- Insulating support for the circuit board and the sixteen spring contacts of a two-ended RJ45 coupler; V-0.
- Datum: centre and lower edge of one end face; the ends are alike, 32 apart; mm.
- Metal pocket: 13.25 wide and 12.1 to 15.45 up at mid-length, its sides, floor and roof closing in by 0.5 degrees toward the ends, starting 1 from each face. Below it a bay 10.4 wide reaches down to 9.5, and a slot 9.1 wide to 6.8. From 4.5 to 10.8 up, the port leaves no metal within 5.1 of the middle as far as 11.5 deep.
- Board: 12.5 x 25.2 x 0.8, underside 13 up, 1.1 holes at x ±5.2, 8.7 from each face. Above each pair a bar has hexagonal seats, 1.0 across flats, up to 15.1.
- Contacts: eight an end, pitch 1.02. Bends 0.6 wide, foremost at 2.1 deep; beams 0.45 wide slope down 25 degrees to tips at 11.5 deep, 7.7 up, which rise about 1 in use.
- Keep 1.4 of surface path from contacts to metal.
- 300,000 a year.

V-0 and fine detail suggest glass-filled PBT, PBT-GF30 V0, injection moulded. One frame carries the board and both combs, which lines the slots up with the contacts.

The rails carry the board at 13 up. Four pegs of 1.03 pass its 1.1 holes and press into the bars' 1.0 seats.

At each end a comb hangs down to 7.05, with eight slots of 0.6 for the 0.45 tips. The teeth between are 0.42 thick. The slots' sloping floors set where the tips rest, and the room above lets them rise. They are formed from above, so the mould needs no slide.

At each end seven fins, 0.30 thick, stand between the bends, which are only 0.42 apart. An end wall and a skirt 9.8 wide stand between the contacts and the metal, to lengthen the surface path.

The frame rests on the pocket's floor and is 0.1 clear of its sides, ends and top. Small round ribs, 0.05 over size at the sides and ends, centre it and stop rattle.

The model, in CadQuery:

```python
"""Carrier. A frame under the board, the same at both ends."""

from math import cos, radians, tan
import cadquery as cq

FACE_W, FACE_H = 14.5, 16  # keystone face
LENGTH = 32
SEAM = LENGTH / 2
DRAFT = 0.5
SLOPE = tan(radians(DRAFT))
LEAD_IN = 0.2
WALL, PLAY, CRUSH = 1, 0.1, 0.05  # CRUSH: how far a plastic rib is pressed in
PITCH, WAYS = 1.02, 8
POCKET_W, POCKET_Z = 13.25, (12.1, 15.45)
CONTACT_T = 0.45
CONTACT_R = 0.9
CONTACT_ANGLE = 25
HAIRPIN_Y = 3.45
SOLDER_T = 0.05
COMB_W, COMB_Z, COMB_SLOT = 8.7, 7.05, 0.6
COMB_Y, COMB_DEPTH, TEETH_Z, TEETH_LEAN = 10.7, 1.7, (7.65, 9.4), 0.7  # the teeth lean back as the tips swing
CARRIER_WALL, RIB_D = 0.8, 0.8
SKIRT_W, SKIRT_Z, CHEEK_Z = 9.8, 10.95, 9.6
FIN_Y, FIN_Z, FIN_SLOT = 2.5, (12.4, 13.5), 0.72
PEG_AT, PEG_TOP = (5.2, 8.7), 14.9
PEG_D = 1.03
BOARD_T = 0.8
BOARD_Z = 13
LEG_Z = BOARD_Z + BOARD_T + SOLDER_T
WAY_X = [(way - (WAYS - 1) / 2) * PITCH for way in range(WAYS)]
WINDOW_W = 2 * WAY_X[-1] + FIN_SLOT
SIDES = (-1, 1)
PEGS = [(side * PEG_AT[0], PEG_AT[1]) for side in SIDES]


def across(y):
    """Sketch plane square to the ports, with x and z as its axes; it looks toward the face."""
    return cq.Workplane("XZ", origin=(0, y, 0))


def span(u, v):
    """Corners of the rectangle between two pairs of limits."""
    (u0, u1), (v0, v1) = sorted(u), sorted(v)
    return (u0, v0), (u1, v0), (u1, v1), (u0, v1)


def centred(width):
    return -width / 2, width / 2


def beam_z(y, lift=0):
    """Height of a contact's underside along its beam, or of a line that lies `lift` further into the strip."""
    angle = radians(CONTACT_ANGLE)
    return LEG_Z - CONTACT_R - (CONTACT_R + CONTACT_T - lift) / cos(angle) - (y - HAIRPIN_Y) * tan(angle)


def comb_cuts():
    """Side views of the room over the teeth, and of a slot, on whose sloping floor a contact's tip rests."""
    (floor, top), back, mouth = TEETH_Z, COMB_Y + COMB_DEPTH, (COMB_Y, beam_z(COMB_Y))
    foot = COMB_Y + (mouth[1] - floor) / tan(radians(CONTACT_ANGLE))
    room = mouth, (COMB_Y + TEETH_LEAN, top), (back, top), (back, BOARD_Z), (COMB_Y, BOARD_Z)
    slot = mouth, (foot, floor), (back - TEETH_LEAN, floor), (back, top), (COMB_Y, top)
    return room, slot


front = WALL + PLAY + CARRIER_WALL

# rails, end wall and skirt, which stand between the contacts and the metal
rails = span(centred(POCKET_W - 2 * PLAY), (POCKET_Z[0], POCKET_Z[1] - PLAY))
skirt = span(centred(SKIRT_W), (SKIRT_Z, BOARD_Z))
depth = SEAM - WALL - PLAY
carrier = across(SEAM).polyline(rails).close().extrude(depth, taper=DRAFT)
carrier = carrier.union(across(SEAM).polyline(skirt).close().extrude(depth, taper=DRAFT))
for width, heights in (FACE_W, (BOARD_Z, FACE_H)), (WINDOW_W, (0, BOARD_Z)):
    carrier = carrier.cut(across(SEAM).polyline(span(centred(width), heights)).close().extrude(SEAM - front))

# fins between the hairpins
fins = (
    cq.Workplane("XY", origin=(0, (front + FIN_Y) / 2, FIN_Z[0]))
    .rarray(PITCH, 1, WAYS - 1, 1)
    .rect(PITCH - FIN_SLOT, FIN_Y - front)
    .extrude(FIN_Z[1] - FIN_Z[0])
)
carrier = carrier.union(fins)

for width, bottom in (COMB_W, COMB_Z), (SKIRT_W - 2 * PLAY, CHEEK_Z):  # comb, and the cheeks that it hangs from
    carrier = carrier.union(
        cq.Workplane("XY", origin=(0, 0, BOARD_Z))
        .polyline(span(centred(width), (COMB_Y, COMB_Y + COMB_DEPTH + WALL)))
        .close()
        .extrude(bottom - BOARD_Z, taper=DRAFT)
    )
room, slot = comb_cuts()
carrier = carrier.cut(cq.Workplane("YZ").polyline(room).close().extrude(WAY_X[-1] + COMB_SLOT / 2, both=True))
for x in WAY_X:
    carrier = carrier.cut(
        cq.Workplane("YZ", origin=(x, 0, 0)).polyline(slot).close().extrude(COMB_SLOT / 2, both=True)
    )

# pegs, through the board and pressed into the bar
pegs = (
    cq.Workplane("XY", origin=(0, 0, BOARD_Z))
    .pushPoints(PEGS)
    .circle(PEG_D / 2)
    .extrude(PEG_TOP - BOARD_Z)
    .faces(">Z")
    .edges()
    .chamfer(LEAD_IN)
)
carrier = carrier.union(pegs)

# crush ribs, which centre it in the pocket and hold it endwise
flank = POCKET_W / 2 - (SEAM - WALL) * SLOPE + CRUSH - RIB_D / 2
ribs = [
    point
    for side in SIDES
    for point in ((side * flank, front - RIB_D / 2 + PLAY), (side * 2 * PITCH, WALL - CRUSH + RIB_D / 2))
]
carrier = carrier.union(
    cq.Workplane("XY", origin=(0, 0, BOARD_Z)).pushPoints(ribs).circle(RIB_D / 2).extrude(RIB_D / 2, both=True)
)

result = carrier.mirror("XZ", (0, SEAM, 0), union=True)
```
